Needed: the front half, with both feet, of the carrying handle of a pool robot that is hauled out full of water with 200 N; 30,000 a year. Use u across the robot from its centreline, v up along the legs, which lean 38° to the rear, from a line 130 mm behind the robot's middle and 160 mm above the floor, and w forward from the plane where a separate back half closes the handle, in mm.

The feet stand on the shell's domed roof, given as a surface. Between them, and not in that surface, the roof has a hollow for the fingers: a barrel of 60 mm radius, 180 mm long with its ends rounded by 40 mm, about an axis across the robot at v 59.5, w 3.4. Four 3.9 mm screws come up from inside the shell along v, at w 22: at u ±119 with heads seated at v 1, and at u ±134 with heads at v -1.8. The back half is held by four more such screws, at u ±45, v 53 and u ±116, v 42. A whole hand must fit through, and no air may stay inside under water. Rubber caps plug into 4.1 mm holes in the upper edge at u ±103. It stands in the sun.

A solid bar of this size would sink and cool slowly, so the handle is a hollow ASA moulding with 3 mm walls, open at the back. ASA stands the sun.

The bar is 38 mm high and 28 mm deep in this half. Taken as an open channel simply held over 200 mm, it gets 10,000 N mm from 200 N in the middle. The lean splits that into 7,900 along the legs and 6,200 across them, which add up to roughly 12 MPa at the open edge. The legs stand more than 180 mm apart, which takes a hand's width, and spread toward the feet, which are cut to the shell's surface. Under the bar the roof's hollow leaves 31 mm for the fingers; without it there would be only about 18.

The lift leaves through the foot screws, 50 N each before the lean adds its lever. They bite into 8.4 mm bosses with pilots about 13 mm deep at u ±119 and 16 mm at u ±134, and 2.2 mm webs tie the bosses to the front wall. One slide, drawn along the legs, forms both feet.

Four more bosses take the back half's screws. Two 2 mm holes near the top let the bar's air out. The gate lies on the seam under one rubber cap, with a pocket under the other for the back half's stub.

The model, in build123d:

```python
"""Handle, front half: x, y and z are u, v and w. The shell's net and HANDLE_ROOT count from the robot's middle on the floor, x forward and z up."""

import math
from functools import cache
from build123d import *

DRAFT = 1  # degrees, moulded walls
FINE_DRAFT = 0.6  # degrees, pilot holes and the bosses for the back half's screws
SHUT_OFF = 3  # degrees, openings at which one half of a mould shuts on the other
PILOT = 3.1
BOSS = 8.4
WALL = 3
HALF_WIDTH = 200
SHELL_NET = [
    [(-216, 65, 20), (-216, 125, 20), (-216, 170, 20), (-216, 187, 20), (-215, 196, 20), (-210, 200, 20)],
    [(-215, 65, 60), (-215, 125, 60), (-215, 170, 60), (-215, 186, 60), (-214, 195, 60), (-209, 199, 60)],
    [(-210, 65, 93), (-208, 125, 93), (-210, 166, 95), (-211, 183, 97), (-211, 192, 97), (-207, 198, 96)],
    [(-190, 65, 133), (-180, 122, 130), (-166, 150, 128), (-165, 168, 124), (-165, 178, 123), (-164, 197, 123)],
    [(-148, 65, 171), (-142, 125, 166), (-130, 160, 164), (-123, 174, 148), (-121, 177, 139), (-120, 197, 139)],
    [(-82, 65, 205), (-78, 125, 204), (-71, 166, 195), (-68, 181, 168), (-66, 184, 152), (-65, 196, 151)],
    [(-11, 65, 217), (-9, 125, 214), (-7, 166, 206), (-5, 185, 186), (-4, 193, 166), (-3, 197, 152)],
    [(59, 65, 208), (58, 125, 205), (57, 167, 199), (55, 187, 184), (51, 194, 165), (49, 197, 151)],
    [(120, 65, 182), (119, 125, 180), (118, 169, 177), (115, 188, 168), (109, 195, 153), (104, 197, 141)],
    [(172, 65, 142), (172, 125, 142), (172, 172, 141), (171, 189, 138), (166, 196, 130), (161, 198, 122)],
    [(213, 65, 103), (213, 125, 103), (213, 172, 103), (213, 188, 103), (212, 196, 101), (207, 198, 97)],
    [(215, 65, 62), (215, 125, 62), (215, 172, 62), (215, 187, 62), (214, 196, 62), (209, 199, 61)],
    [(216, 65, 20), (216, 125, 20), (216, 172, 20), (216, 187, 20), (215, 196, 20), (210, 200, 20)],
]
FLANK_STEPS = [(0.95, 0.9), (0.85, 0.7), (0.7, 0.35)]  # the flat flank below each row, as shares of its x and its height
PEG_D, BARB = 4, 0.5  # pull-through pegs of the soft pieces
HANDLE_LEAN, HANDLE_ROOT = 38, (-130, 0, 160)
HANDLE_ROWS = [
    ((172, -40), (118, -40), 68, 25, 1.0, 0.45),
    ((161, -5), (111, -10), 52, 19, 0.95, 0.5),
    ((147, 30), (103, 15), 38, 14, 0.9, 0.65),
    ((135, 63), (99, 28), 30, 10, 0.8, 0.85),
    ((128, 76), (95, 35), 28, 9, 0.62, 0.9),
    ((100, 76), (83, 35), 28, 9, 0.6, 0.9),
    ((70, 73), (64, 35), 28, 9, 0.62, 0.9),
    ((0, 73), (0, 35), 28, 9, 0.62, 0.9),
]
HANDLE_SCREWS = [(s * x, y) for x, y in ((45, 53), (116, 42)) for s in (1, -1)]
FOOT_SCREWS, FOOT_SCREW_Z, FOOT_BOSS_TOP = [(119, 1), (134, -1.8)], 22, 21  # x and y of the seats of their heads
HANDLE_VENTS, HANDLE_VENT_D = [(46, 62), (-46, 62)], 2
HANDLE_GATE_X, STUB_ROOM = 111, 0.8  # each half is gated on the seam under one cap, and has room for the other's stub under the other
HANDLE_LINE, HANDLE_STEP = 0.19, 0.8  # the seam round the opening, as a share of the front half's girth, is a moulded step
CAP_PEG_X = 103
SUBTRACT = Mode.SUBTRACT
HANDLE = Location(Plane(HANDLE_ROOT, x_dir=(0, 1, 0), z_dir=(math.cos(math.radians(HANDLE_LEAN)), 0, math.sin(math.radians(HANDLE_LEAN)))))


def slope(degrees):
    return math.tan(math.radians(degrees))


def cone(d, z0, z1, at=(0, 0), draft=DRAFT):
    """A boss or core pin along z, d across at z0 and narrower toward z1."""
    base, height = Plane((at[0], at[1], z0), z_dir=(0, 0, z1 - z0)), abs(z1 - z0)
    return Solid.make_cone(d / 2, d / 2 - height * slope(draft), height, base) if draft else Solid.make_cylinder(d / 2, height, base)


def pilot(z0, z1, at=(0, 0), d=PILOT, draft=FINE_DRAFT):
    """A cored hole for a thread-forming screw, d across where that grips, with its lead-in at z0."""
    return cone(d + 10 * slope(draft), z0, z1, at, draft).fuse(cone(d + 1, z0, z0 + math.copysign(0.6, z1 - z0), at, 45))


def tapered(width, length, radius, z0, z1, at=(0, 0), draft=DRAFT):
    """A rounded rectangle at z0, drawn to z1 with draft."""
    with BuildPart() as body:
        for z, less in ((z0, 0), (z1, abs(z1 - z0) * slope(draft))):
            with BuildSketch(Plane((at[0], at[1], z))):
                RectangleRounded(width - 2 * less, length - 2 * less, radius - less)
        loft(ruled=True)
    return body.part


def rib(a, b, thick, z0, z1, draft=DRAFT):
    """A straight rib or slot with round ends, from a to b."""
    middle, run = (Vector(a) + Vector(b)) / 2, Vector(b) - Vector(a)
    with BuildPart() as body:
        for z, wide in ((z0, thick), (z1, thick - 2 * abs(z1 - z0) * slope(draft))):
            with BuildSketch(Plane((middle.X, middle.Y, z), x_dir=run)):
                SlotCenterToCenter(run.length, wide)
        loft(ruled=True)
    return body.part


def turned(*profile):
    """The profile (r, z) revolved about z."""
    with BuildPart() as body:
        with BuildSketch(Plane.XZ):
            Polygon(*profile, align=None)
        revolve(axis=Axis.Z)
    return body.part


def barbed_peg(z0, z1, at):
    """A soft peg that is pulled down through a wall; its barb catches at z1."""
    r = PEG_D / 2
    return Pos(*at) * turned((0, z0), (r, z0), (r, z1), (r + BARB, z1), (r + BARB, z1 - 0.5), (r - 0.6, z1 - 2.2), (0, z1 - 2.2))


@cache
def shares(count, t):
    """The share of each control point in a cubic spline at t, from 0 to 1."""
    knots, t = [0] * 3 + [k / (count - 3) for k in range(count - 2)] + [1] * 3, min(max(t, 0), 1 - 1e-12)
    share = [float(a <= t < b) for a, b in zip(knots, knots[1:])]
    for degree in (1, 2, 3):
        rising = [s and s * (t - knots[i]) / (knots[i + degree] - knots[i]) for i, s in enumerate(share)]
        share = [rising[i] + share[i + 1] - rising[i + 1] for i in range(len(share) - 1)]
    return [(i, s) for i, s in enumerate(share) if s]


def spot(net, u, v, depth=0):
    """The point of a net's surface, or the one that lies depth under it."""
    def at(a, b):
        return Vector([sum(s * t * net[i][j][k] for i, s in shares(len(net), a) for j, t in shares(len(net[0]), b)) for k in range(3)])

    step = 1e-4
    if not depth:
        return at(u, v)
    return at(u, v) - (at(u + step, v) - at(u - step, v)).cross(at(u, v + step) - at(u, v - step)).normalized() * depth


def sculpted(sections, flat=False):
    """A solid skinned over open sections. Its two ends are plane, and so is its open side if flat."""
    sheet = Face.make_surface_from_array_of_points(sections, tol=0.05, min_deg=3, max_deg=3)
    middle = sections[len(sections) // 2]
    first, last, left, right = (sheet.edges().sort_by_distance(p)[0]
                                for p in (sections[0][len(middle) // 2], sections[-1][len(middle) // 2], middle[0], middle[-1]))
    chords = [Edge.make_line(end @ 0, end @ 1) for end in (first, last)]
    under = Face(Wire([left, chords[0], right, chords[1]])) if flat else Face.make_surface_from_curves(left, right.reversed())
    return Solid(Shell([sheet, under, Face(Wire([first, chords[0]])), Face(Wire([last, chords[1]]))])).fix()


def both_halves(rows):
    return [[*((x, -y, z) for x, y, z in row[::-1]), (row[0][0], 0, row[0][2]), *row] for row in rows]


def dome(net, depth, sections, points):
    """The solid under a net's surface, less depth all round; its first and last sections lie level."""
    rows = [[spot(net, i / sections, j / points, depth) for j in range(points + 1)] for i in range(sections + 1)]
    for end in (0, -1):
        rows[end] = [Vector(p.X, p.Y, net[end][0][2] - depth) for p in rows[end]]
    return sculpted(rows)


def flank(row):
    (x, _, z), low = row[-1], SHELL_NET[0][0][2]
    return [(x * along, HALF_WIDTH - (z - low) * up * slope(DRAFT), low + (z - low) * up) for along, up in FLANK_STEPS]


SHELL_SURFACE = both_halves([row + flank(row) for row in SHELL_NET])


@cache
def skin(depth=0):
    return dome(SHELL_SURFACE, depth, 36, 56)


def top_of(body, at):
    """The highest point of a body over the point at, and the normal there."""
    return max(body.find_intersection_points(Axis((at[0], at[1], 0), (0, 0, 1))), key=lambda hit: hit[0].Z)


def height_of(body, at):
    return top_of(body, at)[0].Z


def handle_net(way):
    """The control net of the handle's front half (1) or back half (-1)."""
    rows = [((-o[0], o[1]), (-i[0], i[1]), *rest) for o, i, *rest in HANDLE_ROWS] + HANDLE_ROWS[-2::-1]
    net = []
    for outer, inner, front, back, front_full, back_full in rows:
        deep, full = (front, front_full) if way > 0 else (-back, back_full)
        section = [(0, 0), (0.015, 0.55), (0.06, 1), (full / 2, 1.02), (0.96 * full, 0.9), (0.985, 0.3), (1, 0)]
        net.append([(inner[0] + (outer[0] - inner[0]) * s, inner[1] + (outer[1] - inner[1]) * s, deep * t) for s, t in section[::way]])
    return net


@cache
def grip(way, depth=0):
    """The handle's front half (1) or back half (-1), less depth. A hollow reaches past the seam and past the feet."""
    net, sections, points = handle_net(way), 48, 16
    rows = [[spot(net, i / sections, j / points, depth) for j in range(points + 1)] for i in range(sections + 1)]
    for row in rows:
        for end in (0, -1):
            row[end] = Vector(row[end].X, row[end].Y, -way * 0.3 * (depth > 0))
    for end in (0, -1):
        rows[end] = [Vector(p.X, HANDLE_ROWS[0][0][1] - depth, p.Z) for p in rows[end]]
    return sculpted(rows, flat=True)


@cache
def shell_under_handle():
    return HANDLE.inverse() * skin()


def along_leg(shape, x, z):
    """A feature along z, stood along the handle's legs."""
    return Pos(x, 0, z) * Rot(-90, 0, 0) * shape


def foot_screws():
    """The seats of the screws that hold the handle from inside the shell, in the handle's coordinates."""
    return [(s * x, y, FOOT_SCREW_Z) for s in (1, -1) for x, y in FOOT_SCREWS]


@cache
def handle_feet():
    """The room in the legs' feet, with the bosses that webs tie to the front wall."""
    with BuildPart() as room:
        add(handle_room())
        add([along_leg(cone(BOSS, FOOT_BOSS_TOP, -3).fuse(rib((0, 0), (0, -30), 2.2, FOOT_BOSS_TOP, -3)), x, z)
             for x, _, z in foot_screws()], mode=SUBTRACT)
        add([along_leg(pilot(y + 4, FOOT_BOSS_TOP), x, z) for x, y, z in foot_screws()])
    return room.part


def cap_peg(side, room=0):
    """The peg of a handle cap, or with room its hole, in the seam."""
    top = HANDLE_ROWS[4][0][1]
    place = Location(Plane((side * CAP_PEG_X, top, 0), z_dir=(0, 1, 0)))
    return place * (cone(PEG_D + room, 2, -7, draft=0) if room else barbed_peg(0, -WALL - 1.4, (0, 0)))


def stub_room(way):
    """A pocket in the seam of the front half (1) or the back half (-1), opposite the other half's gate."""
    return tapered(8, 9, 1, 0, way * STUB_ROOM, (way * HANDLE_GATE_X, HANDLE_ROWS[4][0][1] - WALL / 2), 10)


@cache
def handle_room():
    with BuildPart() as room:
        add(grip(1, WALL))
        add([cone(BOSS - 0.4, -1, 45, p, -FINE_DRAFT) for p in HANDLE_SCREWS], mode=SUBTRACT)
        add([pilot(0, height_of(grip(1, WALL), p) - 0.6, p).fuse(cone(BOSS + 2, -1, 0, p, 0)) for p in HANDLE_SCREWS])
    return room.part


def handle_vents():
    """Two holes that let the air out of the bar."""
    return [cone(HANDLE_VENT_D, 11, 25, p, -SHUT_OFF) for p in HANDLE_VENTS]


def handle_step():
    """The step that runs round the opening."""
    net, steps, sections = handle_net(1), 40, []
    for k in range(steps + 1):
        at, under = (spot(net, 0.02 + 0.96 * k / steps, HANDLE_LINE, depth) for depth in (0, 1))
        inward, up = Vector(under.X - at.X, under.Y - at.Y).normalized(), Vector(0, 0, 8)
        sections.append(Wire.make_polygon([at - inward, at + inward * HANDLE_STEP, at + inward * (HANDLE_STEP + 0.15) + up, at - inward + up]))
    return Solid.make_loft(sections)


@cache
def handle_outside():
    return grip(1).cut(handle_step(), *handle_vents())


with BuildPart() as handle:
    add(handle_outside())
    add(handle_feet(), mode=SUBTRACT)
    add(shell_under_handle(), mode=SUBTRACT)
    add([stub_room(1), *(cap_peg(s, 0.1) for s in (1, -1))], mode=SUBTRACT)

result = handle.part
```
